Behind a pump's moving rod, a fixed guard has to close the space between two plates and hold the rear ends of a removable clear guard; 200 are needed a year, and sauce may drip on them. From the centre of the lower plate's top face (x right, y rearwards, z up), both plates are 120 mm wide and end at y 60, the lower one 16 thick and the upper one from z 130 to 140, with M5 threads in their rear faces at x ±12, z −5 and z 135, and 16 mm round spacers join them at (±45, 45). Two arms run on rearwards from the upper plate, and leave its rear face free only between x −20.25 and 20.25. The clear guard's 2 mm legs, centred on x ±67, end at y 22, and from each a tongue 80 mm high, centred on z 64, runs on to y 31; it is pushed in from the front and must be held sideways and in height.

The sheet has to get from the plates' rear faces round two spacers to the clear guard's legs, which gives it a hat section. It is 1.2 mm 304 stainless, cut by laser and folded; the folds also stiffen it.

The hat's back lies in line with the plates' rear faces. Its flanks pass 1 mm outside the spacers, which makes it 110.4 mm wide. The brims stand at y 23, 1 mm behind the legs' ends, and reach out to x ±75, 7 mm past the legs, so only a 1 mm slit is left there.

Each brim has a slot of 4 × 81 mm. The tongue has 1 mm of play on either side and 0.5 mm above and below, enough to find its way in, yet it is held both ways.

The hat is 128 mm high and fits between the plates with 1 mm at each end. Only a middle strip, 40 mm wide and 149 mm high, overlaps their rear faces, between the upper plate's arms. It has four 5.5 mm holes for the M5 screws.

The model, in FreeCAD:

```python
"""Guard back. A hat section round the rear spacers, screwed to both plates. The clear guard's tongues pass through its brims.
The origin is the centre of the lower plate's underside, 16 mm below its top face."""

import FreeCAD as App
import Part
from FreeCAD import Vector
import math

Y, Z = Vector(0, 1, 0), Vector(0, 0, 1)
CORNERS = [(-1, -1), (1, -1), (-1, 1), (1, 1)]  # lower left, lower right, upper left, upper right
CLEAR = {3: 3.4, 4: 4.5, 5: 5.5, 6: 6.6, 8: 9, 10: 11}
SKIN, SKIN_R = 1.2, 1.5  # the sheet's thickness and inside bend radius
LOAD_PLATE_T = 10
SPACER_D, SPACER_L, SPACER_SQUARE = 16, 130, 90
MOUNT_W = 120
MOUNT_T = 16
GUARD_W = 136
GUARD_DEPTH = 84
GUARD_T = 2
GUARD_Z = MOUNT_T - 1
GUARD_H = SPACER_L
TONGUE_H = 80
GUARD_PLAY = 1
TONGUE_AT = Vector((GUARD_W - GUARD_T) / 2, GUARD_DEPTH - GUARD_T - MOUNT_W / 2, GUARD_Z + GUARD_H / 2)
BACK_W, BACK_H, BACK_Z = SPACER_SQUARE + SPACER_D + 2 * (GUARD_PLAY + SKIN), SPACER_L - 2 * GUARD_PLAY, MOUNT_T + SPACER_L / 2
BACK_SPAN, BACK_BRIM_Y, BACK_TAB_W, BACK_TAB_H = 150, TONGUE_AT.y + GUARD_PLAY, 40, SPACER_L + 2 * LOAD_PLATE_T - GUARD_PLAY
BACK_SCREWS = [Vector(i * 12, MOUNT_W / 2, BACK_Z + j * (SPACER_L + LOAD_PLATE_T) / 2) for i, j in CORNERS]  # two in the lower plate, two in the upper one
RAIL_THREAD = 5


def rounded_face(corners):
    """A face with square corners, each given as a point and its radius."""
    arcs = []
    for i, (p, r) in enumerate(corners):
        u = (corners[i - 1][0] - p).normalize()
        v = (corners[(i + 1) % len(corners)][0] - p).normalize()
        arcs.append((p + u * r, p + (u + v) * (r * (1 - math.sqrt(0.5))), p + v * r, r))
    edges = []
    for i, (start, middle, end, r) in enumerate(arcs):
        if r:
            edges.append(Part.Arc(start, middle, end).toShape())
        edges.append(Part.LineSegment(end, arcs[(i + 1) % len(arcs)][0]).toShape())
    return Part.Face(Part.Wire(edges))


def upright_plate(w, h, r, at):
    """A rounded plate, one skin thick along y, with the middle of its front face at a point."""
    corners = [(at + Vector(x * w / 2, 0, z * h / 2), r) for x, z in [(-1, -1), (-1, 1), (1, 1), (1, -1)]]
    return rounded_face(corners).extrude(Y * SKIN)


rear, bend = MOUNT_W / 2 + SKIN, SKIN_R + SKIN
flank = [(BACK_W / 2, rear, bend), (BACK_W / 2, BACK_BRIM_Y + SKIN, SKIN_R), (BACK_SPAN / 2, BACK_BRIM_Y + SKIN, 0),  # corners and their radii
         (BACK_SPAN / 2, BACK_BRIM_Y, 0), (BACK_W / 2 - SKIN, BACK_BRIM_Y, bend), (BACK_W / 2 - SKIN, rear - SKIN, SKIN_R)]
corners = [(-x, y, r) for x, y, r in flank] + flank[::-1]
hat = rounded_face([(Vector(x, y, BACK_Z - BACK_H / 2), r) for x, y, r in corners]).extrude(Z * BACK_H)

tab = upright_plate(BACK_TAB_W, BACK_TAB_H, 2, Vector(0, rear - SKIN, BACK_Z))
back = hat.fuse(tab).removeSplitter()

cuts = [upright_plate(GUARD_T + 2 * GUARD_PLAY, TONGUE_H + GUARD_PLAY, 1, Vector(x, BACK_BRIM_Y, TONGUE_AT.z))
        for x in (-TONGUE_AT.x, TONGUE_AT.x)]
for at in BACK_SCREWS:
    cuts.append(Part.makeCylinder(CLEAR[RAIL_THREAD] / 2, SKIN, at, Y))

result = back.cut(cuts)
Part.show(result)
```
